In a Rockwell tester, a lever presses on the spindle through a knife edge. This part is that edge.

Take the axis of its hole in the lever as datum. The hole is 14 mm round with a flat roof 5.5 mm above the axis. It runs through two cheeks, each 7 mm thick and 22 mm apart. The edge must point straight down, 6 mm below the axis. The spindle's head is flat and 18 mm across, with a 0.5 mm chamfer, centred between the cheeks. A 5 mm measuring rod stands up from its middle and must pass through the knife untouched while the lever rocks up to 3.4° from level.

The load is 1471 N upward, to be held within 1 %. The lever's short arm is only 13.5 mm, so the edge must neither shift nor wear. It works dry. We build 1,000 testers a year, with one knife in each.

An edge 0.05 mm out of place would cost 0.05 / 13.5 = 0.37 % of the force, so the knife must locate itself. It is a round bar, 14.04 mm across and 36 mm long, pressed into the hole. A flat back lies against the hole's roof, carries the load and keeps the edge plumb.

Only the middle 21 mm is cut to a 90° edge. The ends keep their round underside in the cheeks. They hang 1 mm lower than the edge, but start 1.5 mm outside the spindle's head.

With square corners, the knife would spoil its own seat. Back and round are each 0.02 mm proud of the hole, and would shave the lever's softer iron on the way in. So the back's ends and the inner ends of the round underside all have a lead-in 1 mm long and 0.1 mm deep. The inner ones belong to a neck, turned 0.2 mm deep round the middle. Back and round still grip on 6 mm of each 7 mm cheek.

The rod passes through a 7 mm hole. At 3.4° it stands 11.5 × tan 3.4° = 0.7 mm off centre at the back, where it has 1 mm. A 6 mm hole would rub. The edge then bears on 5 mm each side, with 1471 / 10 = 147 N/mm.

That line load calls for hard steel: O1 is turned, milled and hardened to 60 HRC. The outside is ground first, then the back, and from the back both flanks. The lead-ins are cut before hardening, deeper by the grinding stock.

The model, in build123d:

```python
"""Round knife. A round bar with a flat back, ground to a 90 degree edge in the middle; the measuring rod passes through it.

The bar's axis is z, with the origin midway along it. The edge points to -y, which is down in the machine."""

from math import cos, radians, sin, sqrt
from build123d import *

PRESS = 0.02
BREAK = 0.5
QUENCH_R = 0.5
LEVER_W = 36
LEVER_POCKET_W = 22
ROUND_KNIFE_D, ROUND_KNIFE_RISE, ROUND_KNIFE_BACK, ROUND_KNIFE_HOLE = 14, 6, 5.5, 7
ROUND_KNIFE_LEAD = 1, 0.1  # length and depth of its lead-ins
UP = (0, 0, 1)
REAR = (0, 1, 0)


def polar(r, angle, z=0):
    return Vector(r * cos(radians(angle)), r * sin(radians(angle)), z)


def about(size, middle=0):
    return middle - size / 2, middle + size / 2


def aim(at, way):
    """A place whose z points the given way."""
    return Plane(at, z_dir=way).location


def outline(corners, plane=Plane.XY):
    """A closed sketch through (u, v) or (u, v, corner radius)."""
    with BuildSketch(plane) as sketch:
        points = [tuple(c)[:2] for c in corners]
        area = sum(a[0] * b[1] - b[0] * a[1] for a, b in zip(points, points[1:] + points[:1]))
        Polygon(*(points if area > 0 else points[::-1]), align=None)
        for u, v, *radius in corners:
            if radius and radius[0]:
                fillet(sketch.vertices().sort_by_distance((u, v, 0))[0], radius[0])
    return sketch.sketch


def turn(corners, mode=Mode.ADD):
    """Revolves a half section of (radius, z) about z."""
    revolve(outline(corners, Plane.XZ), Axis.Z, mode=mode)


def turn_steps(*steps, z=0, bore=0, edge=BREAK):
    """A turned body of (diameter, length) steps from z upward, with its outer corners chamfered."""
    corners = [(bore / 2, z)]
    for k, (d, length) in enumerate(steps):
        below, above = steps[k - 1][0] if k else bore, steps[k + 1][0] if k + 1 < len(steps) else bore
        first, last = min(edge, (d - below) / 5), min(edge, (d - above) / 5)
        corners += [(d / 2 - first, z), (d / 2, z + first)] if first > 0 else [(d / 2, z)]
        z += length
        corners += [(d / 2, z - last), (d / 2 - last, z)] if last > 0 else [(d / 2, z)]
    turn([*corners, (bore / 2, z)])


def cross_drill(d, at, way, length):
    with Locations(aim(at, way)):
        Cylinder(d / 2, length, mode=Mode.SUBTRACT)


def oblong(us, vs, radius=0, plane=Plane.XY):
    return outline([(us[0], vs[0], radius), (us[1], vs[0], radius), (us[1], vs[1], radius), (us[0], vs[1], radius)], plane)


reach = ROUND_KNIFE_D
lead, sink = ROUND_KNIFE_LEAD
r, back = ROUND_KNIFE_D / 2 + PRESS, ROUND_KNIFE_BACK + PRESS
middle, end = LEVER_POCKET_W / 2 - BREAK, LEVER_W / 2
with BuildPart() as waste:
    for angle in (-45, -135):
        flat = Plane(polar(ROUND_KNIFE_RISE / sqrt(2), angle), UP, polar(1, angle + 90))
        extrude(oblong(about(LEVER_POCKET_W - 2 * BREAK), (0, reach), QUENCH_R, flat), amount=reach, both=True)
with BuildPart() as knife:
    turn_steps((ROUND_KNIFE_D + 2 * PRESS, LEVER_W), z=-LEVER_W / 2)
    # a shallow neck, whose tapers lead the round underside into the cheeks
    turn([(r - 2 * sink, lead - middle), (r + sink, -middle - 2 * lead), (r + sink, middle + 2 * lead), (r - 2 * sink, middle - lead)], Mode.SUBTRACT)
    add(waste.part, mode=Mode.SUBTRACT)
    # the flat back, with a lead-in at both ends
    above = [(back, lead - end), (back - 2 * sink, -end - lead), (reach, -end - lead), (reach, end + lead), (back - 2 * sink, end + lead), (back, end - lead)]
    extrude(outline(above, Plane.YZ), amount=reach, both=True, mode=Mode.SUBTRACT)
    cross_drill(ROUND_KNIFE_HOLE, (0, 0, 0), REAR, 2 * reach)

result = knife.part
```
